An air-cooled engine breathes through a window in a mower's sheet-metal hatch, and this guard under the window keeps out fingers, twigs and leaves. From the middle of the window's front edge, the opening runs 253 mm back; it is 390 mm wide in front, 440 at 218 mm and 370 at the rear. Under the hatch there is room from 50 mm ahead of that edge to 270 behind it and 260 to each side, and the engine's top comes within about 40 mm. It lives in rain and grass dust, must come off for cleaning, and 400 a year are needed.

Air wants open area, and fingers want small holes. I laser-cut 9 mm square holes at a 12 mm pitch in 2 mm S355 sheet. That leaves 3 mm bars and 56 % open area, about 590 cm² over the window. The engine is about 40 mm below, out of a fingertip's reach.

The 37 x 21 holes cover the window to within 3 mm of its front and rear edges, and a plain border runs around them. Woven wire would need a frame for that; here the border is the frame.

The sheet is 488 x 276 mm, so it overlaps the window on every side. Six 4.5 mm holes in the side borders fit M4 studs on the hatch, and the guard comes off from below for cleaning. They lie 11 mm clear of the perforation. The part stays flat, so cutting and coating are all it needs.

The model, in build123d:

```python
"""Mesh. The origin is the middle of its underside, 126 mm behind the window's front edge; x to the left, y to the rear, z up.
MESH_Y and the y of MESH_STUDS count from a line 22 mm ahead of that edge."""

from build123d import *

SIDES = (1, -1)  # left, right
MESH_T, MESH_PITCH, MESH_HOLE, MESH_COUNT, MESH_Y = 2, 12, 9, (37, 21), 148
MESH_STUDS = [(s * 234, y) for s in SIDES for y in (20, 148, 262)]
UP = (0, 0, 1)


def outline(points):
    """A closed sketch through (u, v), or (u, v, corner radius)."""
    with BuildSketch() as sketch:
        Polygon(*[p[:2] for p in points], align=None)
        for u, v, radius in [p for p in points if len(p) == 3]:
            fillet(sketch.vertices().sort_by_distance((u, v, 0))[0], radius)
    return sketch.face()


def box_outline(u0, v0, u1, v1, radius=0):
    return [(u, v, radius) if radius else (u, v) for u, v in ((u0, v0), (u1, v0), (u1, v1), (u0, v1))]


square = outline(box_outline(-MESH_HOLE / 2, -MESH_HOLE / 2, MESH_HOLE / 2, MESH_HOLE / 2)).outer_wire()
perforation = [place * square for place in GridLocations(MESH_PITCH, MESH_PITCH, *MESH_COUNT)]
stud_holes = [Pos(x, y - MESH_Y) * Wire.make_circle(2.25) for x, y in MESH_STUDS]
with BuildPart() as mesh:
    extrude(Face(outline(box_outline(-244, -138, 244, 138, 5)).outer_wire(), perforation + stud_holes), amount=MESH_T, dir=UP, clean=False)

result = mesh.part
```
